An underwater vehicle looks forward through a window at the end of a narrow dry tunnel. This part carries the camera into the tunnel and holds its lens behind the window.

Measure from the bulkhead's rear face, the tunnel floor and the middle line.

- The tunnel runs 95 mm forward. It is 31 mm wide up to 13 mm above the floor, then 20 mm wide up to 24 mm.
- The camera head is 8.5 mm square. Its back sits 86 mm forward, with the lens centre 17.5 mm above the floor; its ribbon passes over the support.
- The camera board is 40 × 27 mm, with parts up to 7 mm high, and lies behind the head.
- Two M3 threads in the bulkhead's rear face lie 9 mm below the floor, 18 mm apart.
- Everything goes in and comes out from the rear.
- The camera weighs 10 g; the air is dry.
- Ten a year.

The tunnel can only be reached from behind, so the sled is a long tray with its fixing at the rear end. The tray is 30.4 mm wide, leaving 0.3 mm each side, and 3 mm thick. With 7 mm of board parts on top it stands 10 mm high, under the 13 mm step.

At the front a 14 mm wide riser stands to 21 mm above the floor. It backs all but the top 0.75 mm of the camera head and leaves 3 mm overhead for the ribbon. At the rear a tab drops 14 mm and takes two M3 screws in 3.4 mm holes, where a straight driver reaches them. The front corners are chamfered 2 mm to find the tunnel.

Riser and tab point opposite ways, so a filament print would need supports whichever way it lies. Powder printing in PA12 needs no supports, and the 10 g load asks nothing more of the material.

The part in OpenSCAD (millimetres):

```openscad
// Camera sled.
//
// x runs aft and z up. The bulkhead's rear face is at x = 133, the tunnel floor at z = 104 and the middle line at y = 0.

$fn = 96;
eps = 0.01;

PORT = -1;
STARBOARD = 1;
SIDES = [PORT, STARBOARD];
PLAY = 0.3;
CLEAR_3 = 3.4;  // clearance hole for an M3 thread
BULKHEAD_X = 123;
BULKHEAD_T = 10;
DRY_X = BULKHEAD_X + BULKHEAD_T;
TRUNK_Z = 104;
TRUNK_ROOMS = [[31, 13], [20, 24]];
SLED_T = 3;
SLED_TAB_Z = 90;
RISER_X = 47;
RISER_W = 14;
RISER_TOP = 125;
SLED_SCREWS = [for (side = SIDES) [side * 9, 95]];
SLED_CHAMFER = 2;

width = TRUNK_ROOMS[0][0] - 2 * PLAY;


// A box between two values each of x, y and z.
module block(x, y, z) {
    translate([x[0], y[0], z[0]])
        cube([x[1] - x[0], y[1] - y[0], z[1] - z[0]]);
}

function span(middle, size) = [middle - size / 2, middle + size / 2];

// The floor plate, with its fore corners chamfered.
module plate() {
    translate([0, 0, TRUNK_Z])
        linear_extrude(SLED_T)
            polygon([
                [RISER_X, -width / 2 + SLED_CHAMFER],
                [RISER_X + SLED_CHAMFER, -width / 2],
                [DRY_X + SLED_T, -width / 2],
                [DRY_X + SLED_T, width / 2],
                [RISER_X + SLED_CHAMFER, width / 2],
                [RISER_X, width / 2 - SLED_CHAMFER]
            ]);
}

difference() {
    union() {
        plate();
        block([DRY_X, DRY_X + SLED_T], span(0, width), [SLED_TAB_Z, TRUNK_Z + SLED_T]);
        block([RISER_X, RISER_X + SLED_T], span(0, RISER_W), [TRUNK_Z, RISER_TOP]);
    }
    for (spot = SLED_SCREWS)
        translate([DRY_X - eps, spot[0], spot[1]])
            rotate([0, 90, 0])
                cylinder(d = CLEAR_3, h = SLED_T + 2 * eps);
}
```
